Under a slope mower's deck, a bar turns at 3,200 rpm and carries two blades that can swing back from stones. Datum: the axis of rotation and the bar's underside.

- Blade pivots: 160 mm out on opposite sides, on 12 mm bolts.
- Each blade weighs about 0.18 kg. Its centre of mass is 215 mm out and about 11 mm below the bar.
- A hub with a 78 mm flange sits on top. It has two M8 threads, 29 mm out, in line with the pivots.
- A 22.19 mm spigot on the axis centres the bar.
- The deck's walls are 284 mm out.
- It must run in balance, and survive a blade hitting a stone.
- 500 a year.

Each blade pulls outward with 0.18 × 0.215 × 335² ≈ 4.3 kN, and the two pulls meet in the bar's middle. A flat bar takes this directly, so I cut it from 8 mm S235, 64 mm wide and 368 mm long.

The pull acts 15 mm below the bar's mid-plane and bends it with 65 N m. Just outside the hub's flange that gives 95 MPa, and tension, mostly from the bar's own mass, adds about 25. Across the central hole the bare bar would see about 185 against a yield of 235, but there the flange stiffens it. What a stone adds is to be tested.

Balance depends on the holes. The 22.2 mm centre hole and the 12.1 mm pivot holes are cut undersize and reamed in one jig. The two 9 mm hub holes can be loose, since the spigot does the centring.

The corners have a 20 mm radius. The finished cutter is balanced on the same spigot.

The model, in build123d:

```python
"""Blade carrier."""

from build123d import *

CRANK_T = 8
INCH = 25.4
CLEAR = {3: 3.4, 4: 4.5, 6: 6.6, 8: 9, 10: 11, 12: 13}  # clearance holes
BLADE_PIVOT_R = 160
CARRIER_HOLE = 12.1
CARRIER_L, CARRIER_W, CARRIER_BOLT_R = 2 * BLADE_PIVOT_R + 48, 64, 29
CRANK_D = 7 / 8 * INCH

with BuildPart() as carrier:
    with BuildSketch():
        RectangleRounded(CARRIER_L, CARRIER_W, 20)
        Circle(CRANK_D / 2, mode=Mode.SUBTRACT)
        for r, hole in ((CARRIER_BOLT_R, CLEAR[8]), (BLADE_PIVOT_R, CARRIER_HOLE)):
            with GridLocations(2 * r, 0, 2, 1):
                Circle(hole / 2, mode=Mode.SUBTRACT)
    extrude(amount=CRANK_T)

result = carrier.part
```
